At the centre of a hand-turned puzzle, one part must hold six sprung posts on three perpendicular axes, each pointing the same way toward one octant. Measured outward from the centre along each axis, a post is 6 mm across and begins at 13.2 mm with a half-round tongue 5 mm long, which lies on the side toward that octant with its flat close to the axis; it must not spin, but must be free to slide 1.2 mm inward. A 2.5 mm thread-forming screw runs down each post, its 2 mm point ending 3.5 mm from the centre, and pulls outward with 6 N, or 52 N at worst; turning parts leave a ball of 22 mm radius free, and 20,000 are needed a year.

Six arms, square to each other, must each take a formed thread and key a sliding post. PA6 suits that: it is tough enough for the screw to form its own thread and grips it afterwards. The part is injection moulded, parted through four arms, with side pins for their holes.

Each arm is about 6 mm across, like the post, with 0.6° of draft. Its thread begins 12 mm from the centre. From there a half-round dog runs out to 17 mm, overlapping the post's tongue by 3.8 mm and leaving the 1.2 mm of slide at both ends.

The pilot hole is 2.0 mm at its mouth. The screw engages from 12 mm to 3.5 mm, less its 2 mm point, so 6.5 mm is full thread: 52 / (π × 2.5 × 6.5) = 1 MPa in shear. Through the dog the bore opens to 2.7 mm and clears the screw. The two upright holes meet, which cores the hub, and the corners between the arms are rounded at 0.5 mm.

The part in build123d (millimetres):

```python
"""Core."""

import math
from build123d import *

PLAY = 0.2  # between the flats of a dog and a post's tongue, before draft
LEAD_IN = 0.5
ROOT = 0.4
DRAFT = 0.6
ARM_D = 6
ARM_END = 12
DOG = 5
PILOT_D = 2
PILOT_DEEP = 10
BORE_D = 2.7
GAP = PLAY / 2
X, Y, Z = AXES = Vector(1, 0, 0), Vector(0, 1, 0), Vector(0, 0, 1)
ARMS = [Plane((0, 0, 0), x_dir=X + Y + Z - a, z_dir=a * s) for a in AXES for s in (1, -1)]  # x points toward the octant


def tan(degrees):
    return math.tan(math.radians(degrees))


def turned(*profile, axis=Z):
    """A profile of (radius, height) revolved about an axis."""
    back = -X if axis == Z else -Z
    with BuildPart() as body:
        with BuildSketch(Plane((0, 0, 0), x_dir=back, z_dir=back.cross(axis))):
            Polygon(*profile, align=None)
        revolve(axis=Axis((0, 0, 0), axis))
    return body.part


def ends(part):
    """The edges round the ends of an extrusion, except an end on the XY plane."""
    return [e for f in part.faces().filter_by(Axis.Z) if f.center().Z > GAP / 2 for e in f.edges()]


def dog_cut():
    """Takes half of a stem away, from its tip at the origin up; the other half stays, as a dog."""
    with BuildPart() as cut:
        with BuildSketch(Plane((GAP + DOG * tan(DRAFT), 0, 0))):
            Rectangle(ARM_D, 2 * ARM_D, align=(Align.MAX, Align.CENTER))
        extrude(amount=DOG, taper=DRAFT)
        fillet(ends(cut.part), ROOT)
    return cut.part


with BuildPart() as arm:
    with BuildSketch(Plane.XY.rotated((0, 0, 45))):
        Circle(ARM_D / 2 + ARM_END * tan(DRAFT))
    extrude(amount=ARM_END + DOG, taper=DRAFT)
    add(Pos(Z=ARM_END + DOG) * Rot(Y=180) * dog_cut(), mode=Mode.SUBTRACT)  # leaves the dog on the side away from the octant, opposite the post's tongue
with BuildPart() as core:
    with Locations(*ARMS):
        add(arm.part)
    fillet([e for e in core.edges() if e.center().length < ARM_D], LEAD_IN)
    for plane in ARMS:  # pilot holes; the upright two meet, which cores the hub
        floor = 0 if plane.z_dir.Z else ARM_END - PILOT_DEEP
        add(plane * turned((0, floor), (PILOT_D / 2 - (ARM_END - floor) * tan(DRAFT), floor), (PILOT_D / 2, ARM_END),
                           (BORE_D / 2, ARM_END), (BORE_D / 2 + GAP, ARM_END + DOG), (0, ARM_END + DOG)), mode=Mode.SUBTRACT)

result = core.part
```
